- One of four equal columns that hold one 5 mm deck above another in a mobile robot.
- The lower deck's top face and the upper deck's underside lie 109 mm apart, and must stay parallel.
- Both decks have a 6.6 mm hole on the column's axis, open from the far side.
- Load on one column: up to 350 N down, 150 N up and 40 N sideways, when someone leans on the robot's handle.
- Fitters set the upper deck on as a finished unit, and must be able to take it off again.
- Indoors, among electronics. 800 a year.

Strength hardly matters here: 350 N on a 16 mm bar with a tapped core is about 2 MPa. The sideways 40 N bends it with 40 × 109 / 2 = 2.2 N m, or about 5.5 MPa. What counts is that four pillars are equally long and their ends square, since they set the upper deck level.

So each is 16 mm round 6061-T6 bar, faced at both ends to 109 mm. The diameter is chosen for the end faces. After a 0.5 mm chamfer they are 15 mm across, and leave a ring 4.2 mm wide round the deck's hole, which an M6 screw clamps flat.

Both ends have the same M6 thread, 14 mm deep, so the pillar has no wrong way up. The lower screw stays in when the upper deck comes off. Anodising keeps the bar clean.

CAD program (FreeCAD, mm):

```python
"""High pillar."""

import FreeCAD as App
import Part
from FreeCAD import Vector

DECK_T = 5
BASE_DECK_Z, LAMP_DECK_Z = 241, 355  # undersides
BASE_DECK_TOP = BASE_DECK_Z + DECK_T
PILLAR_D, PILLAR_TAP = 16, 14
PITCH = {3: 0.5, 4: 0.7, 5: 0.8, 6: 1, 8: 1.25}
UP = Vector(0, 0, 1)
DOWN = Vector(0, 0, -1)


def drill(part, d, depth, place, direction):
    return part.cut(Part.makeCylinder(d / 2, depth, place, direction))


def tap(part, m, depth, place, direction):
    """A blind thread, with its tap-drill hole three pitches deeper."""
    part = drill(part, m, depth, place, direction)
    r, deep = round(m - PITCH[m], 1) / 2, depth + 3 * PITCH[m]
    part = drill(part, 2 * r, deep, place, direction)
    return part.cut(Part.makeCone(r, 0, 0.6 * r, place + direction * deep, direction))


def pillar(d, length, m):
    part = Part.makeCylinder(d / 2, length)
    part = part.makeChamfer(0.5, [e for e in part.Edges if isinstance(e.Curve, Part.Circle)])
    part = tap(part, m, PILLAR_TAP, Vector(0, 0, 0), UP)
    part = tap(part, m, PILLAR_TAP, Vector(0, 0, length), DOWN)
    return part


HIGH_PILLAR = (PILLAR_D, LAMP_DECK_Z - BASE_DECK_TOP, 6)

result = pillar(*HIGH_PILLAR)
Part.show(result)
```
